Booms and solar paddles on a small satellite swing open once and lock, and this is the fixed half of their hinge; 24 are needed a year, for left and right positions. Measure from the pin's axis. The moving tongue is 25 mm wide, turns on an 8 mm pin, and needs a flat stop 18 mm behind it, which it strikes from 4 to 16 mm above the pin. The mounting face, 26 mm high, is 28 mm behind, with M6 threads 5.5 mm to one side and 7 mm up, and diagonally opposite. Detent barrels with a 9 mm seat go in from either side, 12.5 mm below the pin. The spring's 1.4 mm leg runs straight back, 5.4 mm above the pin and 5.4 mm off centre, and ends 24 mm behind it. Locking gives up to 135 N m, in vacuum and without oil.

At 135 N m the stop, centred 10 mm above the pin, makes the pin pull with 13.5 kN. That calls for 7075, milled from the side and then slotted. The pin turns in it on a dry lubricant.

The slot is 25.2 mm wide, 0.2 mm more than the tongue. Cheeks of 6.4 mm take the pin at about 140 MPa in bearing. The nose has a 20 mm radius, which leaves 3 mm of metal outside the detent hole and 4 mm between it and the pin. Both cheeks are drilled alike, so one fork serves either hand.

The web is 10 mm thick. The M6 heads sink 6.2 mm into it, flush below the stop face, and 3.8 mm stays under them. Since the screws lie on a diagonal, a corner is free for the spring leg's 1.5 mm hole. Tilting about the edge of a 26 mm high mounting boss, the harder-worked screw would see about 6 kN.

CAD program (FreeCAD, mm):

```python
"""Fork."""

import FreeCAD as App
import Part
from FreeCAD import Vector

CLEAR = {2: 2.4, 3: 3.4, 4: 4.5, 5: 5.5, 6: 6.6, 8: 9}
LEAD_IN = 0.5  # chamfer that starts a fit
FORK_W, FORK_GAP, FORK_R, FORK_BACK, KNUCKLE_R = 38, 25.2, 20, 28, 18
FORK_SCREWS, FORK_SINK = ((5.5, 7), (-5.5, -7)), 6.2
PIN_D = 8
COIL_R = 5.4
COIL_TURNS = 7
COIL_PITCH = 1.5
LEG_FORK = 24
LEG_HOLE = 1.5
LEG_SWEEP = 70
COIL_Y = (COIL_TURNS + LEG_SWEEP / 360) * COIL_PITCH / 2
DETENT_AT = 12.5
BARREL_SEAT = 9

ALONG_X, ALONG_Y = Vector(1, 0, 0), Vector(0, 1, 0)
FORK_BOLTS = [Vector(-KNUCKLE_R - FORK_SINK, y, z) for y, z in FORK_SCREWS]


def drill(place, out, d, depth, point=False, above=1):
    """The tool for a hole that enters at place; out points away from the material."""
    tool = Part.makeCylinder(d / 2, depth + above, place + out * above, -out)
    if point:
        tool = tool.fuse(Part.makeCone(d / 2, 0, 0.3 * d, place - out * depth, -out))
    return tool


def lead_in(place, out, d):
    return Part.makeCone(d / 2 + LEAD_IN + 1, d / 2 - 1, LEAD_IN + 2, place + out, -out)


def fork_features():
    low_back = Vector(-FORK_BACK, -FORK_W / 2, -FORK_R)
    low = Vector(0, -FORK_W / 2, -FORK_R)
    nose = Vector(FORK_R, -FORK_W / 2, 0)
    high = Vector(0, -FORK_W / 2, FORK_R)
    high_back = Vector(-FORK_BACK, -FORK_W / 2, FORK_R)
    profile = Part.Wire([
        Part.LineSegment(low_back, low).toShape(),
        Part.Arc(low, nose, high).toShape(),
        Part.LineSegment(high, high_back).toShape(),
        Part.LineSegment(high_back, low_back).toShape(),
    ])
    body = Part.Face(profile).extrude(Vector(0, FORK_W, 0))
    body = body.cut(Part.makeBox(2 * FORK_R + 1, FORK_GAP, 4 * FORK_R, Vector(-KNUCKLE_R, -FORK_GAP / 2, -2 * FORK_R)))

    cheek = Vector(0, FORK_W / 2, 0)
    for tool in (
        drill(cheek, ALONG_Y, PIN_D, FORK_W + 1),
        lead_in(cheek, ALONG_Y, PIN_D),
        lead_in(-cheek, -ALONG_Y, PIN_D),
        drill(cheek + Vector(0, 0, -DETENT_AT), ALONG_Y, BARREL_SEAT, FORK_W + 1),
        drill(Vector(-KNUCKLE_R, -COIL_Y, COIL_R), ALONG_X, LEG_HOLE, LEG_FORK - KNUCKLE_R + 0.1, point=True),
    ):
        body = body.cut(tool)
    return body


fork = fork_features()
for bolt in FORK_BOLTS:
    fork = fork.cut(drill(bolt, ALONG_X, CLEAR[6], 5))
    fork = fork.cut(drill(bolt + ALONG_X * FORK_SINK, ALONG_X, 10.5, FORK_SINK))

result = fork.removeSplitter()
Part.show(result)
```
